In a room disinfection robot, a xenon flash lamp plugs into an insulating PTFE socket from above, and its high-voltage leads plug in from below. This part joins one lamp pin to one lead.

- It goes down into an 8 mm bore in the PTFE, from the bottom of a well 12.5 mm wide.
- The lamp's pin and the lead's plug are both sprung, 4 mm in diameter and 14 mm long. They must not touch each other.
- It must stay put when the plug is pulled down or the lamp drawn up.
- The lamp sits on its upper face, 2 mm above the well's bottom.
- Current: pulses of 1.6 kA lasting 220 µs, 1.5 times a second.
- Both pins are changed by hand and must find their way in.

Two go into each robot, so 600 are needed a year.

One straight sleeve does the whole job. It is turned from C360 brass, which machines cleanly, and silver plated for a low contact resistance.

The two pins take 28 mm, so a 30 mm length keeps them 2 mm apart. A 4 mm bore right through serves both, with a 0.5 mm lead-in at each end.

Outside, the knurled body measures 8.08 mm and presses into the 8 mm bore; that grip holds it when the lamp is drawn up. A head 10 mm wide and 2 mm thick rests on the well's floor. It takes the pull of the lower plug and seats the lamp.

The pulses heat like a steady current of about 1,600 × √(0.5 × 220 µs × 1.5) = 21 A. Across 39 mm² of brass that is 0.5 A/mm², so the wall needs no more metal.

CAD program (build123d, mm):

```python
"""Lamp contact."""

import functools
from build123d import *

BLUNT_R = 3.5
CONTACT_D = 8
CONTACT_L = 30
PIN_D = 4
UP = (0, 0, 1)
DOWN = (0, 0, -1)
UNDER = (Align.CENTER, Align.CENTER, Align.MAX)
CUT = Mode.SUBTRACT


def at(x=0, y=0, z=0, way=UP, turn=0):
    """A place whose z points along way. Where that is level, its y points up."""
    across = (1, 0, 0) if way in (UP, DOWN) else Vector(UP).cross(Vector(way))
    return Plane((x, y, z), across, way).location * Rot(0, 0, turn)


def drilled(d, depth, places):
    with Locations(*places):
        Cylinder(d / 2, depth, align=UNDER, mode=CUT)


def seat(d, depth, place, lead=0.5):
    """A bore with a lead-in."""
    drilled(d, depth, [place])
    with Locations(place):
        Cone(d / 2, d / 2 + lead, lead, align=UNDER, mode=CUT)


def turned(points, blunt=()):
    """The solid of an outline (radius, z) about Z, rounded at the corners in blunt."""
    with BuildPart() as body:
        with BuildSketch(Plane.XZ) as section:
            Polygon(*points, align=None)
            if blunt:
                fillet([section.vertices().sort_by_distance((*p, 0))[0] for p in blunt], BLUNT_R)
        revolve(axis=Axis.Z)
    return body.part


@functools.cache
def make_lamp_contact():  # a knurled sleeve that takes the lamp's pin above and the lead's plug below
    r = CONTACT_D / 2 + 0.04
    with BuildPart() as contact:
        add(turned([(0, 2 - CONTACT_L), (r - 0.5, 2 - CONTACT_L), (r, 2.5 - CONTACT_L), (r, 0), (5, 0), (5, 2), (0, 2)]))
        seat(PIN_D, CONTACT_L, at(z=2))
        seat(PIN_D, CONTACT_L, at(z=2 - CONTACT_L, way=DOWN))
    return contact.part


result = make_lamp_contact()
```
